A cooling unit slides into a 19-inch rack like a drawer, and its case is open on top. It needs a cover that comes off for service from the rear end, with few screws.

Datum: the rear wall's outer face, the case's underside and its centreline. The case is 437 wide outside, and its side and rear walls end 170.9 up. The front panel's inner face is at 885. That panel is 1.9 thick and has two upright slots, 2 wide, centred 219.3 each side, from 159.1 to 165.9 up. The rear wall, 1.5 thick, has two M3 threads at 160 each side, 164.6 up.

The rack's rails leave 441 between them and 177 in height. The cover keeps fingers and drips out and carries nothing. It is used in dry indoor air. We need 300 a year.

With no load to carry, the cover can be thin: galvanised steel DX51D of 1.21 mm, laser-cut and folded. The sheet comes coated, so it needs no finishing step.

The sides turn down 16 mm outside the case's walls with 0.2 mm of play, and overlap them by 11 mm, so drips run off outside. Over the lips it is 439.8 mm wide, which leaves 0.6 mm to each rail. Its top is 175.5 mm up, 1.5 mm below the limit.

Two tongues, 6 mm high, project 2.4 mm from the side lips into the front panel's slots. They replace screws there. The cover is lowered a little to the rear and pushed forward. A rear lip then lies on the wall, and two M3 screws pass its 4 mm holes.

CAD program (CadQuery, mm):

```python
"""CDU lid."""

import cadquery as cq

RAIL_T = 1.9
LINER_T = 1.52
SKIN_T = 1.21
FRONT_Y = 1100
CASE_W = 437
LID_SCREW_DROP = 7.2
LID_TONGUE, LID_PLAY, LID_HOLE = 6, 0.2, 4
CDU_Y, CDU_H, CDU_LIP, CDU_LID_X = 215, 175.5, 16, 160
CDU_L = FRONT_Y - CDU_Y

LID_X = (CASE_W + SKIN_T) / 2 + LID_PLAY
t = LINER_T
length = CDU_L
height = CDU_H
lip = CDU_LIP

x, s, end = LID_X, SKIN_T, length - 0.5

# top sheet with its two side flanges
sides = (
    cq.Workplane("XY", origin=(0, 2 * s, height - lip))
    .box(2 * x + s, end - 2 * s, lip, centered=(True, False, False))
    .edges("|Y and >Z")
    .fillet(2 * s)
    .faces("<Z or |Y")
    .shell(-s)
)

# top sheet with its rear flange, which lies on the rear wall
front = (
    cq.Workplane("XY", origin=(0, -s, height - lip))
    .box(CASE_W - 4 * s, end + s, lip, centered=(True, False, False))
    .edges("|X and >Z and <Y")
    .fillet(2 * s)
    .faces("<Z or >Y or |X")
    .shell(-s)
)

tongues = (
    cq.Workplane("XY", origin=(0, end, height - lip))
    .rarray(2 * x, 1, 2, 1)
    .box(s, length + RAIL_T - end, LID_TONGUE, centered=(True, False, False))
)

screw_holes = (
    cq.Workplane("XZ", origin=(0, 0, height - LID_SCREW_DROP * t))
    .pushPoints([(-CDU_LID_X, 0), (CDU_LID_X, 0)])
    .circle(LID_HOLE / 2)
    .extrude(s)
)

result = sides.union(front).union(tongues).cut(screw_holes)
```
